- Lockable door in the side of a quiet generator canopy, opened by hand for service.
- Opening: 650 wide, 970 high. The door's face lies flush with the wall.
- Seal: soft strip 12 thick, on a stop 48 behind the wall's face; it covers 2 to 20 in from the opening's edge, should be squeezed by a third, and then pushes on the latch with about 70 N.
- Two hinges on one upright edge, 322 above and below the middle. Each has M8 screws at 23, 35 and 23 in from the opening's edge, at −39, 0 and +39 from the hinge's middle.
- Latch: centred 85 in from the opening's other upright edge, at mid-height. Body 104 × 76; M6 screws on 120 × 88.
- Weather outside, engine warmth and noise inside.
- 1,200 a year.

The seal fixes the depth: 48 less a squeezed height of 8 leaves a pan 40 deep. Its face is 644 × 964, which gives a 3 mm gap all round for the scatter of folds and hinges.

The long upright edges need the most stiffness, since hinges and latch pull on them while the seal pushes between. They are folded twice, with a lip 20 wide that also gives the seal a flat face to bear on. Top and bottom are shorter and have a single fold, whose edge presses into the foam; this keeps the corners simple. But folds that stop with the bends, 4 short of each corner, would leave a slit nearly 3 wide by which rain and noise get round the seal. So above the bends the top and bottom folds run on by 4 to the door's edge, and the upright ones with their lips by 1.7, which leaves 0.3 for the weld. The four corners are seam-welded from face to rim; the weld also fills the 4 mm notch where the bends meet, and is ground flush to keep the gap round the door.

I use 2 mm DC01, cut by laser and folded, because 1,200 doors a year don't pay for a large press tool. The latch hole is 105 × 77 with 6.6 mm screw holes, and the hinge holes are 9 mm. Both patterns come with the blank, so nothing is drilled later.

The part in build123d (millimetres):

```python
"""Service door, built on its outer face: the origin is the opening's middle in the wall's face, z points into the canopy, y is upright, and the hinges lie toward +x."""

import math
from build123d import *

LENGTH = 2660
WALL_H = 1300
CLEAR = {4: 4.5, 5: 5.5, 6: 6.6, 8: 9, 10: 11, 12: 13.5}  # clearance holes, ISO 273 medium
WELD_PLAY = 0.3
SKIN = 2
BEND = 2 * SKIN  # outside radius of the canopy's folds
INTAKE_W = 500
DISCHARGE_W = 700
BEAM_W, MULLION_W = 165, 160
BAY_L = LENGTH - INTAKE_W - DISCHARGE_W
OPENING_W, OPENING_H = (BAY_L - MULLION_W) / 2, WALL_H - 2 * BEAM_W
DOOR_GAP, DOOR_D, DOOR_LIP = 3, 40, 20
HINGE_SCREWS = [(23, -39), (35, 0), (23, 39)]
HINGE_Y = 322
LATCH_X = 85 - OPENING_W / 2
LATCH_CUT, LATCH_SCREWS = (105, 77), (120, 88)
X, Y, Z = Vector(1, 0, 0), Vector(0, 1, 0), Vector(0, 0, 1)
CUT = Mode.SUBTRACT
UP = (Align.CENTER, Align.CENTER, Align.MIN)


def pose(origin, z=Z, x=None):
    """A place at origin whose z (and x) axis points the given way."""
    return Location(Plane(origin, x_dir=x, z_dir=z))


def astride(spacing):
    return -spacing / 2, spacing / 2


def corners(spacing, about=(0, 0)):
    """The four points of a rectangular bolt pattern."""
    return [(about[0] + i * spacing[0] / 2, about[1] + j * spacing[1] / 2) for i in (-1, 1) for j in (-1, 1)]


def workplanes(plane):
    """The plane, at each place of the pattern that is open."""
    with Locations(plane) as pattern:
        return [Plane(place) for place in pattern.locations]


def prism(sketch, plane, start, end, mode=Mode.ADD):
    """A sketch, laid on the plane and extruded between two heights above it."""
    for base in workplanes(plane.offset(start)):
        extrude(base * sketch, end - start, base.z_dir, mode=mode)


def block(xs, ys, zs, r=0, along=Axis.Z, mode=Mode.ADD):
    """A block between limits (one number: that width, centred); r rounds its edges along an axis."""
    low, high = map(Vector, zip(*[sorted(s) if isinstance(s, tuple) else astride(s) for s in (xs, ys, zs)]))
    middle, size = (low + high) / 2, high - low
    if r:
        plane = Plane(middle, x_dir=Y if along == Axis.X else X, z_dir=along.direction)
        wide, tall, long = (abs(size.dot(way)) for way in (plane.x_dir, plane.y_dir, plane.z_dir))
        with BuildSketch(mode=Mode.PRIVATE) as section:
            RectangleRounded(wide, tall, r)
        prism(section.sketch, plane, *astride(long), mode)
    else:
        with Locations(middle):
            Box(*size, mode=mode)


def drill(d, points, way):
    """Holes from each point, as deep as the vector way."""
    with Locations([pose(Vector(p), way) for p in points]):
        Cylinder(d / 2, way.length, align=UP, mode=CUT)


def rounded_path(points, radii):
    """The lines and arcs of a path through points, with a radius at each inner corner."""
    points, edges = [Vector(p) for p in points], []
    here = points[0]
    for a, b, c, r in zip(points, points[1:], points[2:], radii):
        u, v = (b - a).normalized(), (c - b).normalized()
        half = math.radians(u.get_angle(v)) / 2
        start, end = b - u * r * math.tan(half), b + v * r * math.tan(half)
        if (start - here).length > 1e-6:
            edges.append(Edge.make_line(here, start))
        if r:
            edges.append(Edge.make_tangent_arc(start, u, end))
        here = end
    if (points[-1] - here).length > 1e-6:
        edges.append(Edge.make_line(here, points[-1]))
    return edges


def folded(t, *points, r=None):
    """The section of a folded sheet: the metal lies left of the line through the points; the inside radius is t unless given."""
    r, near = r or t, [Vector(p) for p in points]
    left = [Z.cross((b - a).normalized()) for a, b in zip(near, near[1:])]
    far = [p + (m + n) * t / (1 + m.dot(n)) for p, m, n in zip(near, [left[0], *left], [*left, left[-1]])]
    outside = [m.cross(n).Z > 0 for m, n in zip(left, left[1:])]
    faces = rounded_path(near, [r + t * o for o in outside]) + rounded_path(far, [r + t * (not o) for o in outside])
    return Face(Wire.combine([*faces, Edge.make_line(near[0], far[0]), Edge.make_line(near[-1], far[-1])], 1e-5)[0])


def flange(a, b, depth, lip=0, t=SKIN, plane=Plane.XY):
    """A flange folded up along the outside line a to b of a plate that lies to its left; its lip turns in (+) or out (-)."""
    a, b = plane.from_local_coords(a), plane.from_local_coords(b)
    top = depth - t * (lip < 0)
    section = folded(t, *([(lip, top)] if lip else []), (0, top), (0, 0), (2 * t, 0))
    prism(section, Plane(a, x_dir=plane.z_dir.cross(b - a), z_dir=b - a), 0, (b - a).length)


def tray(w, h, depth, sides="NESW", lips=(0, 0), t=SKIN):
    """A plate w x h over all on z = 0, with flanges up on the named sides; lips: on east and west, on north and south."""
    x0, x1 = -w / 2 + 2 * t * ("W" in sides), w / 2 - 2 * t * ("E" in sides)
    y0, y1 = -h / 2 + 2 * t * ("S" in sides), h / 2 - 2 * t * ("N" in sides)
    lines = {"S": ((x0, -h / 2), (x1, -h / 2)), "E": ((w / 2, y0), (w / 2, y1)), "N": ((x1, h / 2), (x0, h / 2)), "W": ((-w / 2, y1), (-w / 2, y0))}
    block((x0, x1), (y0, y1), (0, t))
    for side in sides:
        flange(*lines[side], depth, lips[side in "NS"], t)


def closed_corners(w, h, depth, lip):
    """Carries a tray's folds, with the lips on east and west, into its corners above the bends, where they are seam-welded."""
    upright = folded(SKIN, (lip, depth), (0, depth), (0, BEND + 1))
    for i in (-1, 1):
        for j in (-1, 1):
            block((i * (w / 2 - BEND), i * w / 2), (j * (h / 2 - SKIN), j * h / 2), (BEND + 1, depth))
            ends = sorted((j * (h / 2 - BEND), j * (h / 2 - SKIN - WELD_PLAY)))
            prism(upright, Plane((i * w / 2, 0, 0), x_dir=X * -i, z_dir=Y * i), *ends)


def door(opening_w, opening_h, hinge_y):
    """A pan whose rim presses into the seal; the upright edges are folded twice."""
    tray(opening_w - 2 * DOOR_GAP, opening_h - 2 * DOOR_GAP, DOOR_D, lips=(DOOR_LIP, 0))
    closed_corners(opening_w - 2 * DOOR_GAP, opening_h - 2 * DOOR_GAP, DOOR_D, DOOR_LIP)  # keeps rain and noise from going round the seal
    drill(CLEAR[8], [(opening_w / 2 - u, s * hinge_y + v) for s in (-1, 1) for u, v in HINGE_SCREWS], Z * SKIN)


with BuildPart() as leaf:
    door(OPENING_W, OPENING_H, HINGE_Y)
    with Locations((LATCH_X, 0)):
        block(*LATCH_CUT, (0, SKIN), 6, mode=CUT)
        drill(CLEAR[6], corners(LATCH_SCREWS), Z * SKIN)

result = leaf.part
```
